Where the tether plugs into the robot, a connector's square flange is screwed onto a painted sheet wall. Design the seal between them, 60 a year, for dust and splashing water.

The flange is 26.2 mm square with R2 corners. Four M3 screws pass through 3.2 mm holes on a 20.6 mm square, and have their own seals under the heads. The connector's body goes through an 18 mm hole in the wall and is 17.4 mm across there. Everything shares one centre. The flange should end up about 0.8 mm off the wall, and the seal must not show beyond its edge. The operator may pull on the tether with 110 N, straight away from the wall, so the joint has to stay closed as the pull comes and goes.

A flat gasket suits this, since both faces are flat and the screws lie inside the seal's area. I cut it by laser from EPDM sheet, which stands water and weather and needs no tool.

It is 1 mm thick when free, and the screws press it to 0.8. That 20% takes up the unevenness of the paint. It also leaves the rubber pushing back, so it follows the flange if a pull lifts it slightly.

The outline is 24.6 mm square with R1.2 corners, so the flange overhangs it by 0.8 mm all round. The middle hole is 21 mm, 3 mm wider than the wall's, so the wall supports the rubber right up to its edge, and it clears the body by 1.8 mm all round while it is free. The four 2.8 mm holes grip the M3 screws, and these hold the gasket in place while the connector is fitted.

The squeezed seal needs that room, because solid rubber keeps its volume. With the flange's own outline and holes, and the wall's 18 mm hole in the middle, 396 mm² pressed down by 0.2 mm would push out 79 mm³, which would fill the 0.3 mm gap round the body and bulge about 0.8 mm past the flange's edge. The smaller gasket has 233 mm² and pushes out 47 mm³, shared between its outer edge and its middle hole. The bulge is about 0.4 mm, under a flange that overhangs by 0.8 mm, and 0.6 mm of rubber is left between each screw hole and the edge.

The part in OpenSCAD (millimetres):

```openscad
// Receptacle gasket.

$fn = 96;

FLANGE_SQUARE = 26.2;
FLANGE_HOLES = 20.6;
RECEPTACLE_GASKET_INSET = 0.8;  // the squeezed rubber bulges about 0.4, and stays under the flange
RECEPTACLE_GASKET_BORE = 21;  // leaves room for the bulge round the connector's body
RECEPTACLE_GASKET_HOLE = 2.8;  // grips the M3 screws
RECEPTACLE_GASKET_FREE = 1;

module gasket_outline() {
    side = FLANGE_SQUARE - 2 * RECEPTACLE_GASKET_INSET;
    corner = 2 - RECEPTACLE_GASKET_INSET;
    difference() {
        offset(r = corner)
            square(side - 2 * corner, center = true);
        circle(d = RECEPTACLE_GASKET_BORE);
        for (x = [-1, 1], y = [-1, 1])
            translate([x, y] * FLANGE_HOLES / 2)
                circle(d = RECEPTACLE_GASKET_HOLE);
    }
}

module gasket() {
    linear_extrude(RECEPTACLE_GASKET_FREE)
        gasket_outline();
}

gasket();
```
